- First gear on the small motors that drive the wheels and side brushes of a floor robot; one pinion serves both.
- Motor shaft: 2 mm, knurled, turning at up to 7,900 rpm.
- It drives an acetal gear: 46 teeth, module 0.6, pressure angle 20°, profile shift −0.3, face 3 mm wide.
- Centre distance: 17.4 mm.
- Worst torque is 8 mN m, when a wheel is held.
- The gear case is closed and greased; the motors run about two hours a day and should be quiet.
- The gear may sit up to 0.3 mm off its nominal place along the shaft.
- Four per robot, 240,000 a year.

The centre distance settles the teeth: 2 × 17.4/0.6 − 46 = 12. A standard 12-tooth gear would be undercut at the root, and (17 − 12)/17 = 0.29 of profile shift just avoids that. I use +0.3, which also cancels the gear's −0.3 and keeps the centres at 17.4 mm. Each tooth is thinned by 0.06 mm for backlash.

The pinion is 4 mm long against a 3 mm gear, so the whole face stays in mesh when the gear sits 0.3 mm off.

It is moulded in PA6, because nylon on acetal runs more quietly and wears less than acetal on itself. The load is 8/3.6 = 2.2 N at the pitch circle, about 4 MPa in the tooth with a form factor of 0.3.

The 1.94 mm bore is pressed on the 2 mm knurl, with a 0.3 mm lead-in. About 2 mm of plastic stands between bore and tooth root.

CAD program (FreeCAD, mm):

```python
"""Motor pinion."""

import math
import FreeCAD as App
import Part
from FreeCAD import Vector

MODULE = 0.6
PINION_TEETH = 12
SHIFT = 0.3
BACKLASH = 0.06


def polar(r, angle):
    return Vector(r * math.cos(math.radians(angle)), r * math.sin(math.radians(angle)), 0)


def teeth(count, shift=0):
    """An involute spur gear with a pressure angle of 20 degrees and a tooth on +x."""
    pressure, pitch_r = math.radians(20), MODULE * count / 2
    base, tip, root = pitch_r * math.cos(pressure), pitch_r + MODULE * (1 + shift), pitch_r - MODULE * (1.25 - shift)
    involute = lambda a: math.tan(a) - a
    thick = (math.pi / 2 + 2 * shift * math.tan(pressure) - BACKLASH / MODULE) / count
    half = lambda r: math.degrees(thick + involute(pressure) - involute(math.acos(min(base / r, 1))))
    start = base if base > root + 0.2 else root
    edges = []
    for k in range(count):
        angle = 360 * k / count
        rise, fall = ([polar(r, angle + way * half(r)) for r in (start, (start + tip) / 2, tip)] for way in (-1, 1))
        edges += [Part.Arc(*rise).toShape(), Part.makeLine(rise[2], fall[2]), Part.Arc(*fall[::-1]).toShape()]
        gap = [polar(root, angle + half(root)), polar(root, angle + 360 / count - half(root))]
        gap = gap if start == root else [fall[0], *gap, polar(start, angle + 360 / count - half(start))]
        edges += [Part.makeLine(a, b) for a, b in zip(gap, gap[1:])]
    return Part.Face(Part.Wire(edges))


count = PINION_TEETH
shift = SHIFT
shaft = 2

r = shaft / 2 - 0.03
pinion = teeth(count, shift).extrude(Vector(0, 0, 4))
bore = Part.makeCone(r + 0.3, r, 0.3).fuse(Part.makeCylinder(r, 4 - 0.3, Vector(0, 0, 0.3)))

result = pinion.cut(bore)
Part.show(result)
```
